Design the pivot on which the foot of a scissor arm turns. A robot has four, which makes 4,000 a year.

Measured outward from the face of the bar that carries it:
- The bar has a reamed 14 mm seat, 12.5 deep, with an M6 thread behind it.
- The arm is 8 mm plate with a coat of paint. It holds a PTFE-lined bush of 18 mm bore, whose 1 mm flange faces the bar.
- The arm must swing through 50 degrees without being pinched, and must not come off.
- Side load: 2.8 kN at the arm's middle, 5.3 mm from the bar, when the lift starts from its lowest position.
- Assembly is from outboard, with the arm already in place.

A shoulder that both runs in the bush and takes 2.8 kN shouldn't rely on a screw's shank. So this is a sleeve with its own spigot, and a plain M6 x 40 screw through a 6.6 bore only clamps it.

The spigot is 13.98 in diameter and 11 long, a close fit that stops short of the seat's floor. The journal is 17.96 and 10.6 long: 1 for the flange, 8 for the plate, 0.3 of play, and 1.3 for the plate's tolerance and paint. A head of 24, 3 thick, keeps the arm on.

Bending is worst where the spigot leaves the bar. 2,800 × 5.3 / 255 gives 58 MPa there. The bush sees 2,800 / (18 × 8) = 19 MPa, which a lined bush bears at this slow swing.

It is turned complete from 42CrMo4 bar, for a hard-wearing journal, then tumbled and blackened.

The model, in FreeCAD:

```python
"""Foot sleeve."""

import FreeCAD as App
import Part
from FreeCAD import Vector

CLEAR = {3: 3.4, 4: 4.5, 5: 5.5, 6: 6.6, 8: 9.0}
LEAD_IN = 0.5
PIVOT_LEAD_IN = 0.3  # it leaves the pivots a wide shoulder
FIT = 0.04  # comes off the shaft in a running fit
PILOT_FIT = 0.02
ARM_T = 8
BUSH_BORE = 18
BUSH_FLANGE = 1
END_PLAY = 0.3  # between a bush's flange and its shoulder; all flanges lie inboard, where only machined lengths add up
PLATE_PLAY = 1.3  # outboard of an arm: room for the plate's tolerance and its coat
INNER_X = 137  # inboard face of the inner arms
OUTER_X = INNER_X + ARM_T + PLATE_PLAY
CHEEK_X = INNER_X - BUSH_FLANGE - END_PLAY  # face of the bar behind an inner arm, where the journal begins
JOURNAL_L = OUTER_X - CHEEK_X
SPIGOT_D = 14
HEAD_D = 24
HEAD_T = 3
SLEEVE_SPIGOT_L = 11


def turned(points):
    """The solid that (radius, z) points sweep about z."""
    corners = [Vector(r, 0, z) for r, z in points]
    face = Part.Face(Part.makePolygon(corners + corners[:1]))
    swept = face.revolve(Vector(0, 0, 0), Vector(0, 0, 1), 360)
    return Part.Solid(swept.Shells[0])


def stepped(z, way, *steps, lead=LEAD_IN):
    """The outline of a shaft's end from its face at z: each (diameter, length) begins with a lead-in."""
    points = []
    for d, length in steps:
        points += [(d / 2 - lead, z), (d / 2, z + way * lead), (d / 2, z + way * length)]
        z += way * length
    return points


def pin_outline(spigot, journal=JOURNAL_L):
    """z = 0 is the shoulder that is drawn tight; the spigot lies above it."""
    return stepped(spigot, -1, (SPIGOT_D - PILOT_FIT, spigot), (BUSH_BORE - FIT, journal), (HEAD_D, HEAD_T), lead=PIVOT_LEAD_IN)


FOOT_SLEEVE_OUTLINE = pin_outline(SLEEVE_SPIGOT_L)
outline = FOOT_SLEEVE_OUTLINE
d = CLEAR[6]

result = turned([(d / 2, outline[0][1]), *outline, (d / 2, outline[-1][1])])
Part.show(result)
```
